- Holds a landing-gear leg square inside a drone's tubular skid, and makes up for the hole that the leg needs in it.
- Datum: where leg and skid axes cross, mm.
- Skid: bore 18, with an 11.1 hole for the leg in one wall.
- Leg: 11 mm tube, enters at right angles and ends 5.5 past the axis.
- A slotted 3 mm spring pin crosses both axes and must grip here; it is loose in skid and leg.
- Glue is injected through 2 mm ports in the skid's sides, 12 from the leg.
- It goes in dry, 166 or 191 deep from the skid's end, and has to be held there at the right angle until the leg is in.
- Touchdown: at least 4.5 J a leg, with bending both ways.
- 1,600 a year.

The plug replaces the strength that the leg's hole takes out of the skid, so it is of 7075-T6 and reaches 28 mm to each side. At 17.8 mm it slides in with 0.1 mm a side.

The leg stands in an 11.1 mm socket with a flat floor, 5.5 mm past the axis. That leaves 3.25 mm of metal under the foot, so the landing load does not go through the pin. The pin's hole is 3 mm and grips.

A waist, 17.5 mm across and 40 mm long, gives the glue a way round from one port to the other. The fuller ends centre the plug and hold the glue back.

Both ends are bored 14 mm, which saves weight where the bending fades and lets a setting rod in. A 3 mm cross hole in each end, 24 mm from the leg, gives the rod something to grip and clock by. The ends are alike, so either may go first.

CAD program (build123d, mm):

```python
"""Skid plug."""

from build123d import *

GLUE = 0.1
LEAD_IN = 0.5
HOOP_D = 11
FOOT_IN = 5.5
SKID_D = 20
SKID_WALL = 1
PIN_D = 3
SKID_PLUG_D, SKID_PLUG_L, SKID_PLUG_BORE = SKID_D - 2 * SKID_WALL - 2 * GLUE, 56, (14, 15)
WAIST_D, WAIST_L, WAIST_RAMP = 17.5, 40, 1
SETTING_HOLE = (3, 24)
DOWN = (Align.CENTER, Align.CENTER, Align.MAX)


def turned(profile):
    """A solid of revolution about z from corners (diameter, z)."""
    with BuildPart() as solid:
        with BuildSketch(Plane.XZ):
            Polygon(*[(d / 2, z) for d, z in profile], align=None)
        revolve(axis=Axis.Z)
    return solid.part


(bore, depth), end = SKID_PLUG_BORE, SKID_PLUG_L / 2
half = [(WAIST_D, WAIST_L / 2 - WAIST_RAMP), (SKID_PLUG_D, WAIST_L / 2), (SKID_PLUG_D, end - LEAD_IN), (SKID_PLUG_D - 2 * LEAD_IN, end), (bore, end),
        (bore, end - depth), (0, end - depth - 0.3 * bore)]
with BuildPart() as plug:  # the foot comes in from +y
    add(turned([*((d, -z) for d, z in half[::-1]), *half]))
    with Locations(Plane.XZ.offset(FOOT_IN)):
        Cylinder((HOOP_D + GLUE) / 2, SKID_D, align=DOWN, mode=Mode.SUBTRACT)
    Cylinder(PIN_D / 2, SKID_D, rotation=(0, 90, 0), mode=Mode.SUBTRACT)
    with Locations((0, 0, -SETTING_HOLE[1]), (0, 0, SETTING_HOLE[1])):
        Cylinder(SETTING_HOLE[0] / 2, SKID_D, rotation=(0, 90, 0), mode=Mode.SUBTRACT)

result = plug.part
```
